Soldering tips wear out, and technicians change them at the machine with a spanner. The part to design holds the tip in the iron; we need 200 a year.

Heights start at the tip's point. The tip is 5 mm across up to 21 mm, where a shoulder steps out to an 8.8 mm body that ends at 43 mm. There it meets the iron's barrel, which has an M10x1 outside thread from 44.5 to 54.5 mm and a 12 mm shoulder at 57 mm. Your part pulls the tip's shoulder up against the barrel.

It works at up to 400 °C in flux fumes. For cleaning, it dips into a gap 15 mm wide. Leave the view of the joint as open as you can.

The sleeve works as a long union nut. A lip 1.5 mm thick with a 5.2 mm hole catches the tip's shoulder, and the M10x1 thread at the other end draws it up. The top ends at 56.5 mm, 0.5 mm below the barrel's shoulder, so all the clamping goes into the tip.

The bore is 9 mm round the 8.8 mm body. The thread is 14 mm deep, which takes in the barrel's full 10 mm.

An outside of 13 mm passes the 15 mm gap with 1 mm on each side and leaves 1.5 mm of wall outside the thread. The lower end tapers to 10 mm to open the view of the joint. Two flats, 12 mm apart and 8 mm long, take a common spanner. They lie over the plain bore, where 1.5 mm of wall remains.

It is turned from 303 stainless bar, the flats are milled, and it is passivated. This free-cutting grade is less inclined to seize on its thread than 304.

The model, in FreeCAD:

```python
"""Tip sleeve."""

import FreeCAD as App
import Part
from FreeCAD import Vector

BARREL_THREAD = (10, 44.5, 54.5)
TIP_D = 5
TIP_SHOULDER = 21
TIP_SLEEVE_D, TIP_SLEEVE_Z, TIP_SLEEVE_BORE, TIP_SLEEVE_THREAD = 13, (19.5, 56.5), 9, 14
SPANNER_FLATS = 12
SPANNER_Z = (30, 38)


def disc(d, z):
    return Part.makeCylinder(d / 2, z[1] - z[0], Vector(0, 0, z[0]))


def spanner_flat(side):
    x = min(side * SPANNER_FLATS / 2, side * TIP_SLEEVE_D)
    return Part.makeBox(
        TIP_SLEEVE_D - SPANNER_FLATS / 2,
        TIP_SLEEVE_D,
        SPANNER_Z[1] - SPANNER_Z[0],
        Vector(x, -TIP_SLEEVE_D / 2, SPANNER_Z[0]),
    )


low, high = TIP_SLEEVE_Z
nose = Part.makeCone((TIP_SLEEVE_D - 3) / 2, TIP_SLEEVE_D / 2, 3, Vector(0, 0, low))
part = nose.fuse(disc(TIP_SLEEVE_D, (low + 3, high))).removeSplitter()
part = part.cut(disc(TIP_D + 0.2, (low, high)))
part = part.cut(disc(TIP_SLEEVE_BORE, (TIP_SHOULDER, high)))
part = part.cut(disc(BARREL_THREAD[0], (high - TIP_SLEEVE_THREAD, high)))
for side in (-1, 1):
    part = part.cut(spanner_flat(side))

result = part.removeSplitter()
Part.show(result)
```
